- Stops the cam of a rope ascender from opening until the thumb pulls it aside.
- Datum: its pivot, a 2.9 mm rivet in the cam; x right, y up, z toward the climber.
- It works in a slot 4.6 mm wide. The slot's floor, a flat 4 mm above the rivet and rising 10° to the right, is the stop at both ends of a 24° clockwise swing.
- A spring, 5.4 mm outside and 3.6 mm inside, pushes on it from the left, along a line 6.3 mm below the rivet that rises 10° to the left. Force: 16 N shut, 37 N open.
- Shut, it must meet the end of a fixed wall about 33 mm right of the rivet and 4 mm above it. After 21° it must pass below.
- The gloved thumb pulls down, with 15 N at most.
- It sees knocks, but no climbing load.
- Mud, ice and salt. 30,000 a year.

The thumb limit sets the lever. The spring's 37 N at 6.3 mm needs 11 N on a lever of 21 mm, so I put the middle of the thumb tab there.

The catch is a flat lever 4 mm thick, which leaves 0.3 mm on each side in the slot. Its tab stands up 8 mm from the middle plane, where a glove finds it. The round nose reaches 33 mm out, to the wall.

A tongue under the slot's floor has two pads at 24° to each other. One lands when the catch is shut, the other when it is open, so no separate stop pin is needed. On the heel a tapered peg, 2.8 mm at its foot, keeps the spring in place. The nose also has a 3 mm cord hole.

I cast it in 304 stainless from a two-part die: there is no undercut, and edges are rounded to 0.7 mm. Only the pivot hole is reamed.

The model, in FreeCAD:

```python
"""Safety catch."""

import FreeCAD as App
import Part
from FreeCAD import Vector
from math import cos, radians, sin, tan


def polar(length, angle):
    return Vector(length * cos(radians(angle)), length * sin(radians(angle)), 0)


PIVOT_D = 3
COIL_ANGLE, COIL_ARM, HEEL = 170, 6.3, 2.2
POCKET_D = 6
SEAT = polar(COIL_ARM, COIL_ANGLE + 90) - polar(HEEL, COIL_ANGLE)
CATCH_T = 4
CATCH_EDGE = 0.7
CATCH_SWING = 24
STOP_FLOOR, STOP_ANGLE, EYE_R = 4, 10, 3.4  # the tongue rocks under the slot's floor, with a pad for each end of the swing
SHUT_PAD = (8, 5)
OPEN_PAD = (4, 7)
CORD_HOLE, CORD_D = (28.5, 7), 3
KINK, TAB_ANGLE, TAB_T = Vector(14.5, -9.5, 0), 27, 2.5
TAB = [(0, -1, 0), (19, -1, 0), (19, 8, 2), (6, 8, 3), (0, 1, 0)]  # seen from its side
PEG_D, PEG_L, PEG_TAPER = 2.8, 2.5, 0.4  # holds the spring on the heel
CATCH = [(point.x, point.y, radius) for point, radius in (
    *((polar(STOP_FLOOR, STOP_ANGLE + 90) + polar(along, STOP_ANGLE), 1) for along in SHUT_PAD),
    (polar(EYE_R, STOP_ANGLE + CATCH_SWING / 2 + 90), 2),
    *((polar(STOP_FLOOR, STOP_ANGLE + CATCH_SWING + 90) - polar(along, STOP_ANGLE + CATCH_SWING), 1) for along in OPEN_PAD),
    (SEAT + polar(POCKET_D / 2, COIL_ANGLE - 90) + polar(HEEL + OPEN_PAD[1], COIL_ANGLE), 0.8),
    (SEAT + polar(POCKET_D / 2, COIL_ANGLE - 90), 0.2), (SEAT - polar(POCKET_D / 2, COIL_ANGLE - 90), 1),
    (Vector(3, -11.5, 0), 1), (KINK, 4), (KINK + polar(20.5, TAB_ANGLE), 2),
    (Vector(33.5, 10, 0), 4.5), (Vector(27, 12.5, 0), 4.5), (Vector(15.5, 0, 0), 4), (Vector(8.5, 1.8, 0), 2),
)]


def outline(corners):
    """The closed wire round a list of corners, each with its radius."""
    points, ends = [Vector(x, y, 0) for x, y, _ in corners], []
    for i, (point, corner) in enumerate(zip(points, corners)):
        radius = corner[2]
        back = (points[i - 1] - point).normalize()
        ahead = (points[(i + 1) % len(points)] - point).normalize()
        half = back.getAngle(ahead) / 2
        reach = radius / tan(half)
        middle = point + (back + ahead).normalize() * (radius / sin(half) - radius)
        ends.append((point + back * reach, middle, point + ahead * reach, radius))
    edges = []
    last = ends[-1][2]
    for start, middle, end, radius in ends:
        edges.append(Part.LineSegment(last, start).toShape())
        if radius:
            edges.append(Part.Arc(start, middle, end).toShape())
        last = end
    return Part.Wire(edges)


def catch_casting():
    floor = Vector(0, 0, -CATCH_T / 2)
    catch = Part.Face(outline(CATCH)).translated(floor).extrude(Vector(0, 0, CATCH_T))
    catch = catch.cut(Part.makeCylinder(CORD_D / 2, CATCH_T, Vector(*CORD_HOLE, -CATCH_T / 2)))
    rims = [e for e in catch.Edges if abs(e.CenterOfMass.z) > 1]
    catch = catch.makeFillet(CATCH_EDGE, rims)

    tab = Part.Face(outline(TAB)).extrude(Vector(0, 0, -TAB_T))
    rims = [
        e for e in tab.Edges
        if abs(e.CenterOfMass.z + TAB_T / 2) > 1
        and e.CenterOfMass.y > 0.1  # the upright at the kink stays sharp
    ]
    tab = tab.makeFillet(CATCH_EDGE, rims)
    tab.Placement = App.Placement(KINK, App.Rotation(TAB_ANGLE, 0, 90))

    peg = Part.makeCone(
        PEG_D / 2 + PEG_TAPER, PEG_D / 2 - PEG_TAPER, 2 * PEG_L,
        SEAT - polar(PEG_L, COIL_ANGLE), polar(1, COIL_ANGLE),
    )
    return catch.fuse(tab).removeSplitter().fuse(peg).removeSplitter()


casting = catch_casting()
pivot = Part.makeCylinder(PIVOT_D / 2, 2 * CATCH_T, Vector(0, 0, -CATCH_T))
result = casting.cut(pivot).removeSplitter()
Part.show(result)
```
